This chamber surrounds a glass reactor tube among four rods, at 2 mbar and 60 °C. Positions run forward from its rear seal face.

- Behind: an insulator, 110 mm across, with a 60 mm bore 8.5 deep and an O-ring at its mouth; four M6 screws at radius 46, on the diagonals.
- Inside: two rod holders, 50.05 across, between -7 and 98 mm. The rear one needs a stop.
- In front: the source, 76 across, with a 49.9 spigot 8 long, a 50 x 3 O-ring and four M4 screws at radius 33.5, on the diagonals.
- Left and right at 45.5: gauge and valve, M20 x 1.5, reach 9, sealing faces within 32 across.
- Below: two M8 contacts at 45.5, 10.3 either side of the axis, sealing 33 below it; one M8 contact at 7.5, sealing 49 below the axis. Hexagons 11, pins in 4 mm sleeves.
- On top: a heating mat, 86 long, for a 76 mm round.
- 30 a year.

Nearly everything is concentric, so the housing is turned from a slug; flats, spot faces and holes follow. Aluminium 6061 spreads the mat's heat along the whole chamber.

The 76 mm barrel has a 50 mm bore. Its 13 mm wall is set by the side fittings: a 4 mm deep spot face gives a flat seal, and 9 mm remains for the thread. At the front, a 57.5 mm recess holds the O-ring, with the M4 threads outside it.

A 59.9 mm pilot, 8 mm long, centres the rear. Inside it a 1 mm lip with a 44 mm opening stops the rear holder.

The 110 mm flange is 16 mm thick, so the contact at 7.5 mm seats its whole hexagon on the flange's flat. A second flat, 33 mm below the axis, lets the other two contacts seal squarely on the barrel.

The part in OpenSCAD (millimetres):

```openscad
// Stage housing. The reactor's: its flange is screwed to the guide housing through the insulator. The fittings seal on its spot faces and on its flats.

$fn = 96;
eps = 0.01;

SIDES = [-1, 1];
M4_PITCH = 0.7;
M8_PITCH = 1.25;
M6_CLEAR = 6.6;

function polar(radius, degrees) = [radius * cos(degrees), radius * sin(degrees)];

GROOVE_H = 2.3;
PORT_THREAD = 20;
GAS_THREAD = 8;

STAGE_D = 76;
STAGE_FLAT = 33;
STAGE_BORE = 50;
STAGE_SPOT = 4;
REACTOR_L = 100;
END_ROOM = 2.5;

JOINT_D = 110;
JOINT_FLAT = 49;
PILOT_D = 60;
PILOT_L = 8;
PILOT_PLAY = 0.1;
SEAL_ROOM = 7.5;
END_GAP = 0.5;

REACTOR_FLANGE = 16;
REACTOR_SCREWS = [for (k = [0:3]) polar(46, 45 + 90 * k)];
REACTOR_LIP = [44, 1];
DRIFT_AT = 38;
SOURCE_SCREWS = [for (k = [0:3]) polar(33.5, 45 + 90 * k)];
PIN_SLEEVE = 4;
LOWER_RODS = [-10.3, 10.3];

function tap_drill(d, pitch) = round((d - pitch + 0.01) * 10) / 10;

// A hole along +z, open at z = 0.
module plain(d, depth) {
    translate([0, 0, -eps]) cylinder(d = d, h = depth + eps);
}

// Tapped so deep, in a hole that goes two pitches further.
module blind(d, depth, pitch) {
    plain(d, depth);
    plain(tap_drill(d, pitch), depth + 2 * pitch);
}

// The half section of a cylinder with both edges chamfered.
function barrel(d, start, end) = [
    [d / 2 - 0.5, start], [d / 2, start + 0.5],
    [d / 2, end - 0.5], [d / 2 - 0.5, end]
];

// A spigot from its chamfered tip to the seal face, out of which it stands toward way.
function pilot(d, face, way) =
    let (r = (d - PILOT_PLAY) / 2, tip = face + way * PILOT_L)
    [[r - 0.5, tip], [r, tip - way * 0.5], [r, face]];

// A pilot's bore from the seal face to its floor, with the O-ring's recess at its mouth.
function socket(d, face, bottom) =
    let (seal = face + sign(bottom - face) * GROOVE_H)
    [[(d + SEAL_ROOM) / 2, face], [(d + SEAL_ROOM) / 2, seal], [d / 2, seal], [d / 2, bottom]];

SOCKET_DEPTH = PILOT_L + END_GAP;
CAGE_START = REACTOR_LIP[1] - PILOT_L;
CAGE_END = CAGE_START + REACTOR_L + 2 * END_ROOM;
CAGE_MIDDLE = (CAGE_START + CAGE_END) / 2;
REACTOR_END = CAGE_END + SOCKET_DEPTH;

REACTOR_OUT = concat(
    pilot(PILOT_D, 0, -1),
    barrel(JOINT_D, 0, REACTOR_FLANGE),
    [[STAGE_D / 2, REACTOR_FLANGE]],
    [for (k = [2, 3]) barrel(STAGE_D, 0, REACTOR_END)[k]]
);
REACTOR_IN = concat(
    socket(STAGE_BORE, REACTOR_END, CAGE_START),
    [[REACTOR_LIP[0] / 2, CAGE_START], [REACTOR_LIP[0] / 2, -PILOT_L]]
);

module flat(y, start) {
    translate([-JOINT_D, -JOINT_D, start])
        cube([2 * JOINT_D, JOINT_D - y, REACTOR_END - start + 1]);
}

module reactor_ports() {
    for (way = SIDES)
        translate([way * STAGE_D / 2, 0, CAGE_MIDDLE]) rotate([0, -way * 90, 0]) {
            plain(PORT_THREAD + 12, STAGE_SPOT);
            translate([0, 0, STAGE_SPOT]) plain(PORT_THREAD, 12);
        }
}

module reactor_contacts() {
    for (x = LOWER_RODS)
        translate([x, -STAGE_FLAT, CAGE_MIDDLE]) rotate([-90, 0, 0])
            plain(GAS_THREAD, 13);
    translate([0, -JOINT_FLAT, CAGE_MIDDLE - DRIFT_AT]) rotate([-90, 0, 0]) {
        blind(GAS_THREAD, 10, M8_PITCH);
        // What leads on from the thread into the vacuum.
        plain(PIN_SLEEVE + 2, JOINT_FLAT - 20);
    }
}

module reactor_front() {
    for (p = SOURCE_SCREWS)
        translate([p[0], p[1], REACTOR_END]) rotate([180, 0, 0])
            blind(4, 10, M4_PITCH);
}

module joint_holes() {
    for (p = REACTOR_SCREWS)
        translate(p) plain(M6_CLEAR, REACTOR_FLANGE + eps);
}

difference() {
    rotate_extrude($fn = 192) polygon(concat(REACTOR_OUT, REACTOR_IN));
    flat(JOINT_FLAT, -eps);
    flat(STAGE_FLAT, REACTOR_FLANGE + END_GAP);
    reactor_ports();
    reactor_contacts();
    reactor_front();
    joint_holes();
}
```
